On a robot's turntable this block meets a fixed pin when the base axis overruns, from either direction. The turntable offers a flat upright seat, 116 mm from the turning axis and about 76 mm wide, with two M12 threads 52 mm apart on a level line. The pin stands parallel to the axis at a radius of 160 mm, in a sleeve of 26 mm outside, and at mid-travel it is opposite the block. Contact should come 2° to 4° past 170° either way. The pin then bends and pushes sideways with about 17 kN. The fixed base ends 17 mm below the threads' line. The block must outlast several pins. Each robot has one, 1,000 a year.

I mill the block from quenched and tempered 42CrMo4 flat bar, 25 mm thick and 76 mm wide, so only the nose, the seat and the holes need cutting.

The nose sets the angle of contact. At 18 mm wide it meets the sleeve with the centres 9 + 13 = 22 mm apart, which at 160 mm radius is 7.9°, so they touch at 172° both ways, and the axis turns on from there only as far as the pin bends. It reaches 10 mm past the pin's centre.

The push of 17 kN acts 24 mm beyond the nose's root. On 25 × 18²/6 = 1,350 mm³ that is about 300 MPa, well under the steel's yield, so the pin gives way and the block does not.

The base behind the nose is 20 mm thick and takes two M12 screws. Their heads are sunk 6 mm. Their outer corners then lie at a radius of 146.2 mm, and the sleeve passes at 147. Unsunk, they would be struck first.

The model, in build123d:

```python
"""Stop block. x = 0 is its seat, 116 mm from the turning axis; z = 0 is its underside, 12.5 mm below the threads' line."""

import math
from dataclasses import dataclass
from build123d import *

STOCK = 3  # machining stock on castings
PITCH = {3: 0.5, 4: 0.7, 5: 0.8, 6: 1, 8: 1.25, 10: 1.5, 12: 1.75, 16: 2, 25: 1.5, 32: 1.5}
CLEAR = {3: 3.4, 4: 4.5, 5: 5.5, 6: 6.6, 8: 9, 10: 11, 12: 12.5, 16: 18}
J1_STOP_R = 160
STOP_BLOCK_X, STOP_BLOCK_Z, STOP_BLOCK_T, STOP_BLOCK_BAR, STOP_BLOCK_SCREWS, STOP_NOSE = 116, 250, 25, (20, 76), 52, 18
DECK_R = 122


def level(z, x=0, y=0, way=1):
    """A plane that looks up (or down); its sketch axes are x and y."""
    return Plane((x, y, z), (1, 0, 0), (0, 0, way))


def front(x, y=0, z=0, way=1):
    """A plane that looks forward (or back); looking forward, its sketch axes are y and z."""
    return Plane((x, y, z), (0, 1, 0), (way, 0, 0))


def polar(radius, angle):
    return radius * math.cos(math.radians(angle)), radius * math.sin(math.radians(angle))


def ring(circle, count, start=0):
    return [polar(circle / 2, start + 360 * k / count) for k in range(count)]


def oblong(u0, u1, v0, v1, radius=0):
    return [(u0, v0, radius), (u1, v0, radius), (u1, v1, radius), (u0, v1, radius)]


def outline(corners, inset=0):
    """A circle of that radius, or a polygon of (u, v, corner radius), anticlockwise; moved inward by inset."""
    if not isinstance(corners, list):
        return Wire.make_circle(corners - inset)
    bends = []
    for before, here, after in zip(corners[-1:] + corners[:-1], corners, corners[1:] + corners[:1]):
        point = Vector(here[:2])
        come, go = (point - Vector(before[:2])).normalized(), (Vector(after[:2]) - point).normalized()
        turn = math.atan2(come.cross(go).Z, come.dot(go))
        inward = Vector(0, 0, 1).cross(come + go).normalized()
        point += inward * inset / math.cos(turn / 2)
        radius = max(here[2] - math.copysign(1, turn) * inset, 0.5) if here[2] else 0
        leg = radius * math.tan(abs(turn) / 2)
        bends.append((point - come * leg, point + inward * math.copysign(radius / math.cos(turn / 2) - radius, turn), point + go * leg, radius))
    edges = []
    for (start, middle, end, radius), following in zip(bends, bends[1:] + bends[:1]):
        if radius:
            edges.append(Edge.make_three_point_arc(start, middle, end))
        if (following[0] - end).length > 1e-6:
            edges.append(Edge.make_line(end, following[0]))
    return Wire(edges)


def prism(corners, plane, height, inset=0):
    return Solid.extrude(plane * Face(outline(corners, inset)), plane.z_dir * height)


def spun(profile, plane=Plane.XY):
    """A half section of (radius, height) or (radius, height, corner radius), revolved about the plane's normal."""
    return plane * Solid.revolve(Plane.XZ * Face(outline([(*p, 0)[:3] for p in profile])), 360, Axis.Z)


def extruded(corners, low, high, mode=Mode.ADD):
    """Extrudes an outline from z = low to high."""
    extrude(level(low) * Face(outline(corners)), high - low, dir=(0, 0, 1), mode=mode)


def handed(plane):
    return 1 if sum(plane.y_dir) > 0 else -1


@dataclass
class Flat:
    """A machined face: all that stands over the plane, within the outline, is cut away."""
    plane: Plane
    shape: object
    height: float = 2 * STOCK + 2

    def corners(self):
        return [(u, -v, r) for u, v, r in self.shape[::-1]] if isinstance(self.shape, list) and handed(self.plane) < 0 else self.shape

    def solids(self):
        return [prism(self.corners(), self.plane, self.height)]


@dataclass
class Holes:
    """A pattern of drilled, tapped or reamed holes; sink is a spot face or counterbore (diameter, height) over the plane."""
    plane: Plane
    points: list
    d: float
    depth: float
    kind: str = "drill"
    sink: tuple = None
    fine: float = None
    way: float = 0  # the drill goes on this deep
    point: float = 140
    countersink: float = 0

    @property
    def pitch(self):
        return self.fine or PITCH[self.d]

    @property
    def core(self):
        return round(self.d - self.pitch + 0.01, 1) if self.kind == "tap" else round(self.d - (0.2 if self.d < 13 else 0.5) * (self.kind == "ream"), 1)

    @property
    def drilled(self):
        return self.way or self.depth + (2 * self.pitch if self.kind == "tap" else self.kind == "ream")

    def places(self):
        return [self.plane.location * Pos(u, v * handed(self.plane)) for u, v in self.points]

    def solids(self):
        r, core = self.d / 2, (self.core if self.drilled > self.depth else self.d) / 2
        profile = [(0, -self.drilled - core / math.tan(math.radians(self.point / 2))), (core, -self.drilled)]
        if core < r:
            profile += [(core, -self.depth), (r, -self.depth)]
        profile += [(r, r - self.countersink / 2), (self.countersink / 2, 0)] if self.countersink else [(r, 0)]
        profile += [(self.sink[0] / 2, 0), (self.sink[0] / 2, self.sink[1]), (0, self.sink[1])] if self.sink else [(0, 0)]
        hole = spun(profile)
        return [place * hole for place in self.places()]


def tapped(plane, points, d, depth, sink=None, way=0):
    return Holes(plane, points, d, depth, "tap", sink, way=way)


def machine(*features):
    if features:
        add([solid for feature in features for solid in feature.solids()], mode=Mode.SUBTRACT)


TURRET_BLOCK_SEAT = Flat(front(STOP_BLOCK_X, 0, STOP_BLOCK_Z), oblong(-50, 50, -26, 14, 10), DECK_R - STOP_BLOCK_X + 2)
TURRET_BLOCK_THREADS = tapped(TURRET_BLOCK_SEAT.plane, ring(STOP_BLOCK_SCREWS, 2), 12, 19)
STOP_BLOCK_HOLES = Holes(front(STOP_BLOCK_BAR[0] - 6, 0, STOP_BLOCK_T / 2), TURRET_BLOCK_THREADS.points, CLEAR[12], STOP_BLOCK_BAR[0] - 5, sink=(20, 6))  # the pin passes the heads
STOP_BLOCK = oblong(0, J1_STOP_R + 10 - STOP_BLOCK_X, -STOP_BLOCK_BAR[1] / 2, STOP_BLOCK_BAR[1] / 2)
STOP_BLOCK_SHOULDERS = [Flat(front(STOP_BLOCK_BAR[0], 0, STOP_BLOCK_T / 2), oblong(*sorted((way * STOP_NOSE / 2, way * 50)), -24, 24, 10), 40) for way in (1, -1)]

with BuildPart() as block:
    extruded(STOP_BLOCK, 0, STOP_BLOCK_T)
    machine(*STOP_BLOCK_SHOULDERS, STOP_BLOCK_HOLES)

result = block.part
```
